Hand knob that locks the width of a paint roller frame; the painter's fingers are wet or gloved. Measure from the face that presses on the washer.

- Screw: M6 × 25 hexagon screw, head 10 mm across flats and 4 mm high. Its thread must project 11.5 mm below the face, and the knob must turn it without slip.
- Washer: 16 mm diameter.
- Torque: 3 N m at most, by hand.
- Room: a 12 mm bar runs close by. Stay within 13 mm of the screw's axis up to 7 mm above the face, and within 20 mm higher up.
- Rinsed daily in water.
- Needed: 40,000 a year.

Wet fingers need something to push against, so the knob has three wings and not a round rim. They reach 19 mm from the axis, where 3 N m comes to about 53 N on each wing. They start 8 mm above the face, on a 15 mm hub, which takes them over the neighbouring bar and gives the fingertips room underneath.

I mould it in 30% glass-filled nylon round the screw. The hexagon head is buried with its underside 13.5 mm above the face, which leaves 11.5 mm of thread showing, and its six flats carry the torque. The wings narrow from a broad root to 3.6 mm at the tip. They are cored from below, leaving a 3 mm top, so that thick plastic does not sink as it cools.

The part in CadQuery (millimetres):

```python
"""Knob. Three tapered wings on a dimpled hub, moulded round the head of its stud."""

import math

import cadquery as cq

THREAD = 6
HEX_AF = 10
HEAD_H = 4
BOLT_L = 20
STUD_L = 25
HUB_D, HUB_H, KNOB_H, WING_R, WING_ROOT, WING_TIP = 15, 8, 23, 19, 15, 3.6
CROWN_H = 1
DIMPLE_D = 9
DIMPLE_H = 0.8
STUD_SEAT, WING_CORE = 13.5, 7
WALL = 3


def make_bolt(length=BOLT_L):
    head = (
        cq.Workplane("XY")
        .circle(HEX_AF * 0.6)
        .extrude(HEAD_H)
        .edges("%CIRCLE")
        .chamfer(HEX_AF * 0.1 + 0.05)
        .intersect(cq.Workplane("XY").polygon(6, HEX_AF / math.cos(math.pi / 6)).extrude(HEAD_H))
    )
    shank = cq.Workplane("XY").circle(THREAD / 2).extrude(-length).faces("<Z").edges().chamfer(0.6)
    return head.union(shank)


stud, top = make_bolt(STUD_L), KNOB_H + CROWN_H

wing = (
    cq.Sketch()
    .polygon([
        (0, -WING_ROOT / 2),
        (WING_R, -WING_TIP / 2),
        (WING_R, WING_TIP / 2),
        (0, WING_ROOT / 2),
        (0, -WING_ROOT / 2),
    ])
    .vertices(">X")
    .fillet(1.4)
    .reset()
)
star = cq.Sketch().parray(0, 0, 360, 3).each(lambda loc: wing.moved(loc)).reset().clean()
wings = (
    cq.Workplane("XY", origin=(0, 0, HUB_H))
    .placeSketch(star)
    .extrude(KNOB_H - HUB_H, taper=1)
    .faces(">Z")
    .edges()
    .fillet(0.8)
)

dimple_r = ((DIMPLE_D / 2) ** 2 + DIMPLE_H**2) / (2 * DIMPLE_H)
hub = (
    cq.Workplane("XZ")
    .polyline([(0, 0), (HUB_D / 2 - 0.1, 0), (HUB_D / 2, HUB_H), (HUB_D / 2 - 0.3, top), (0, top)])
    .close()
    .revolve(360, (0, 0), (0, 1))
    .faces(">Z")
    .edges()
    .fillet(2.2)
    .cut(cq.Workplane("XY", origin=(0, 0, top - DIMPLE_H + dimple_r)).sphere(dimple_r))
)

# the wings are cored from below
core = (
    cq.Workplane("XY", origin=(0, 0, HUB_H))
    .placeSketch(
        cq.Sketch()
        .trapezoid(WING_ROOT * 0.4, WING_CORE, 73, angle=-90)
        .moved(cq.Location(cq.Vector(HUB_D / 2 + WING_CORE / 2, 0, 0)))
    )
    .extrude(KNOB_H - HUB_H - WALL, taper=1)
)

knob = wings.union(hub)
for angle in (0, 120, 240):
    knob = knob.cut(core.rotate((0, 0, 0), (0, 0, 1), angle))

result = knob.cut(stud.translate((0, 0, STUD_SEAT)))
```
